At the tail of a scraper belt, two sprockets turn on a fixed axle. The part wanted here joins their hubs, keeps both sprockets in step, and holds the grease for the bushes in the hubs.

Measured from the belt's middle, each hub's inner face is at 148 mm. The part enters the hub by 6 mm, in a recess bored to suit, and is joined to it for good. The hubs are 50 mm across. The axle is 20 mm thick, and grease comes out of it 140 mm from the middle. After that, a 25 mm reamer passes right through to bring both bush seats in line.

Scraper bars swing by 21 mm from the axis. In a jam the belt's whole pull of 3450 N may have to pass from one sprocket to the other, at a radius of 52.3 mm. It turns at 9 rpm among chips and emulsion. 200 a year are needed.

This part has to carry torque and be hollow, so it is plain seamless steel tube, 33.7 × 3.2 mm in S355, sawn to length. S355 welds well to the hubs.

Its length is 2 × (148 + 6) = 308, which seats it at the bottom of both recesses.

The 25 reamer sets the wall. Hot-finished tube may be 0.5 under size outside and 12.5 % over in the wall, so a wall of 4 can leave a bore of 33.2 - 9 = 24.2, or 0.8 too little; welded tube has a bead inside as well. The wall is therefore 3.2, in seamless tube, whose bore is 27.3 at its nominal size and at least 33.2 - 7.2 = 26.0. Round the 20 axle the nominal bore leaves a ring-shaped room of about 84 cm³, which feeds both bushes from the one outlet. The outside stays 4 clear of the passing bars.

In the worst jam the torque is 3450 × 0.0523 = 180 Nm. The section's modulus is π × (33.7⁴ - 27.3⁴) / (16 × 33.7) = 4280 mm³, so the shear stress is 42 MPa. The tube is therefore strong enough to hold the sprockets in step even when one chain does all the work.

The part in build123d (millimetres):

```python
"""Tail tube. Keeps the two tail sprockets in step, and holds the grease for both bushes."""

from build123d import *

PIN_L = 32
CHAIN_X = (400 - PIN_L) / 2
SPROCKET_T = 12
TAIL_TUBE_D = 33.7
TAIL_TUBE_T = 3.2  # seamless, so that the 25 reamer passes at the mill's worst tolerances
TAIL_RECESS = 6
HUB_L = 42
CUT = Mode.SUBTRACT
X, Y, Z = Vector(1, 0, 0), Vector(0, 1, 0), Vector(0, 0, 1)


def across(axis, at):
    """The sketch plane square to an axis: (y, z) across X, (x, z) across Y, (x, y) across Z."""
    return Plane.YZ.offset(at) if axis == X else Plane.XZ.offset(-at) if axis == Y else Plane.XY.offset(at)


def rounds(axis, start, end, diameter, places=((0, 0),), mode=Mode.ADD):
    """Extrudes circles along an axis."""
    with BuildSketch(across(axis, start)) as sketch:
        with Locations(*places):
            Circle(diameter / 2)
    extrude(sketch.sketch, end - start, dir=axis, mode=mode)


def holes(axis, start, end, diameter, places=((0, 0),)):
    rounds(axis, start, end, diameter, places, CUT)


TAIL_HUB_X = CHAIN_X + SPROCKET_T / 2
TAIL_TUBE_HALF = TAIL_HUB_X - HUB_L + TAIL_RECESS

with BuildPart() as tube:
    rounds(Z, -TAIL_TUBE_HALF, TAIL_TUBE_HALF, TAIL_TUBE_D)
    holes(Z, -TAIL_TUBE_HALF, TAIL_TUBE_HALF, TAIL_TUBE_D - 2 * TAIL_TUBE_T)

result = tube.part
```
